Each arm of a small quadcopter holds one motor out from the body. A craft has four at right angles, all meeting at its centre, and we need 80,000 a year. Distances run from that centre along the arm.

- Body: two plates grip the arm above and below, out to 15.5 mm, with M2 screws through it at 5.5 and 12 mm.
- Motor: axis at 71 mm, bell 14 mm across. Its foot has four M2 threads on a 9 mm circle, at 45° to the arm; 4.5 mm under the shaft must stay open.
- A light board, 5 mm wide, lies on top from 22 to 56 mm. Thin shrink sleeves bind it to the arm.
- Load: 2 N of lift, with under 0.2 mm of bending. A 40 N knock up or down at the motor must not bend it for good.
- Crashes into walls and ground are normal. The craft is cheap, and light.

The limit on bending sets the section: 2.5 mm sheet would bear the knock, at 356 MPa, but rise 0.22 mm under the lift. At 5.5 × 3 mm, just wider than the light board, the weakest place is 51 mm from the motor and sees 40 × 51 / 8.25 = 247 MPa. 7075-T6 yields near 470 MPa. Under 2 N the end rises 0.13 mm.

At 80,000 a year a die pays: it pierces the 4.5 mm relief and blanks the outline. The 2.1 mm screw holes are drilled, because a punch that thin would bear about 1,900 MPa in 3 mm of this alloy. Tumbling takes off the edges that would cut the sleeves; black anodising follows.

The root is 7.2 mm wide, to leave metal beside the screws, and ends in a 90° point, so four arms meet with 0.3 mm between them. The motor pad is 13.6 mm wide. Its two prongs reach 2.9 mm past the bell, so once the propeller has given way a wall meets them first.

The model, in CadQuery:

```python
"""Arm."""

import math
import cadquery as cq

MOTOR_R = 71  # half the diagonal of the square X
ARM_ANGLES = (45, 135, -45, -135)  # the four arms' directions on the craft; here they place the motor's four screws about its axis
ARM_T = 3
M2_CLEAR = 2.1
ARM_W, ROOT_W, MOTOR_PAD_W = 5.5, 7.2, 13.6
ARM_HOLES = (5.5, 12)  # two screws in each root
ARM_OUTLINE = [(0.2, 0, 0.5), (0.2 + ROOT_W / 2, ROOT_W / 2, 0.5), (15.5, ROOT_W / 2, 8), (19.5, ARM_W / 2, 8), (63.8, ARM_W / 2, 1.5),
               (67.2, MOTOR_PAD_W / 2, 2.5), (83.2, MOTOR_PAD_W / 2, 1.4), (75.4, 0, 1.5)]
MOTOR_PCD, MOTOR_RELIEF_D = 9, 4.5  # motor foot: 4 x M2 on a 9 mm circle, relief for the shaft's clip


def rounded(corners, thickness):
    """A plate with its own radius at each corner."""
    plate = cq.Workplane("XY").polyline([corner[:2] for corner in corners]).close().extrude(thickness)
    for x, y, radius in corners:
        plate = plate.edges(cq.selectors.NearestToPointSelector((x, y, thickness / 2))).fillet(radius)
    return plate


def symmetric(half):
    """The outline that a half at +y and its mirror image make."""
    return half + [(x, -y, r) for x, y, r in reversed(half) if y]


def polar(radius, angle):
    a = math.radians(angle)
    return radius * math.cos(a), radius * math.sin(a)


MOTOR_HOLES = [polar(MOTOR_PCD / 2, a) for a in ARM_ANGLES]

arm = (
    rounded(symmetric(ARM_OUTLINE), ARM_T)
    .faces(">Z").workplane(origin=(0, 0, ARM_T))
    .pushPoints([(r, 0) for r in ARM_HOLES] + [(MOTOR_R + x, y) for x, y in MOTOR_HOLES])
    .hole(M2_CLEAR)
    .pushPoints([(MOTOR_R, 0)])
    .hole(MOTOR_RELIEF_D)
)

result = arm
```
